A toy raptor's trunk rocks 10° on its two legs, and this cross shaft ties the legs together and takes the spring that holds the trunk forward. From the middle of the shaft, the trunk's 8.25 mm bores run from 11.5 to 16 mm out on each side, the legs' sockets, 8.1 mm round with flats 5.6 mm apart, run from 16.25 to 22 mm, and a 2.2 mm thread-forming screw enters each end by 7.5 mm. The spring, 6 mm across and 4.8 mm inside, pushes square to a radius at 11 mm from the axis with up to 8 N, a fixed wall lies 4.9 mm from the axis, 124° round from that radius, a rough press on the tail brings 110 N on each bearing, and 200,000 shafts are needed a year.

Acetal turns in moulded bores with a dab of grease and takes the screws' threads, so one moulding replaces a steel shaft with a separate arm.

The journals are 8 mm round. Outside them, flats 5.5 mm apart key both legs at the same angle. With 110 N acting about 5.4 mm from the socket's middle, the flatted part sees up to 18 MPa. Each end has a hole 9.5 mm deep, 2 mm more than the screw needs.

Between the bearings the shaft is cut to a cross with webs 2.4 mm thick, because a solid 8 mm bar would sink and cool slowly. The cross is the weaker section: when the legs can tilt, it carries the same 110 N x 5.4 mm = 590 N·mm and sees roughly 23 MPa, about a third of acetal's yield. A 10 mm collar at each end of the cross keeps the shaft central, with 0.2 mm to the bearing. The collars sit 1.5 mm off centre toward the arm; centred, they would touch the fixed wall.

The arm is a plate 3 mm thick with a tapered peg, 3.8 mm at its base, that enters the spring.

CAD program (CadQuery, mm):

```python
"""Hip shaft. Along y, with its arm up and the spring's peg along x. Its collars lie between the trunk's bearings."""

import math
import cadquery as cq

RIB_DRAFT = 0.7
HIP_PAD_Y = 16
SHAFT, SHAFT_FLATS, SHAFT_END, SHAFT_WEB, JOURNAL_Y = 8, 5.5, 22, 2.4, 11.5
COLLAR, COLLAR_OFFSET, COLLAR_THICK = 10, 1.5, 1.6  # set off toward the shaft's arm, clear of the fixed wall
SPRING_OUTER = 6
HIP_ARM = 11
HIP_ARM_THICK = 3
PILOT = 1.7

collar = JOURNAL_Y - 0.2 - COLLAR_THICK

flats = (
    cq.Workplane("XY")
    .rarray(SHAFT + SHAFT_FLATS, SHAFT_END + HIP_PAD_Y + 1, 2, 2)
    .box(SHAFT, SHAFT_END - HIP_PAD_Y + 0.8, SHAFT + 1)
)
web_cuts = (
    cq.Workplane("XZ")
    .rarray(SHAFT + SHAFT_WEB, SHAFT + SHAFT_WEB, 2, 2)
    .rect(SHAFT, SHAFT)
    .extrude(collar, both=True)
)
collars = (
    cq.Workplane("XZ", origin=(0, collar + COLLAR_THICK, COLLAR_OFFSET))
    .circle(COLLAR / 2)
    .extrude(COLLAR_THICK)
    .mirror("XZ", union=True)
)
arm = (
    cq.Workplane("YZ")
    .center(0, HIP_ARM / 2 + 1)
    .slot2D(HIP_ARM - 2 + SPRING_OUTER + 0.3, SPRING_OUTER + 0.3, 90)
    .extrude(HIP_ARM_THICK / 2, both=True)
)
peg = cq.Solid.makeCone(1.9, 1.4, 3, cq.Vector(HIP_ARM_THICK / 2, 0, HIP_ARM), cq.Vector(1, 0, 0))

pilot_depth = SHAFT_END - JOURNAL_Y
pilot_tip = (PILOT - 0.1) / 2
pilot_root = pilot_tip + pilot_depth * math.tan(math.radians(RIB_DRAFT))
pilot = cq.Solid.makeCone(pilot_tip, pilot_root, pilot_depth, cq.Vector(0, JOURNAL_Y + 1, 0), cq.Vector(0, 1, 0))
pilots = cq.Workplane(obj=pilot).mirror("XZ", union=True)

shaft = (
    cq.Workplane("XZ")
    .circle(SHAFT / 2)
    .extrude(SHAFT_END, both=True)
    .cut(flats)
    .faces("<Y or >Y")
    .edges()
    .chamfer(0.5)
    .cut(web_cuts)
    .union(collars)
    .union(arm)
    .union(cq.Workplane(obj=peg))
    .cut(pilots)
)

result = shaft
```
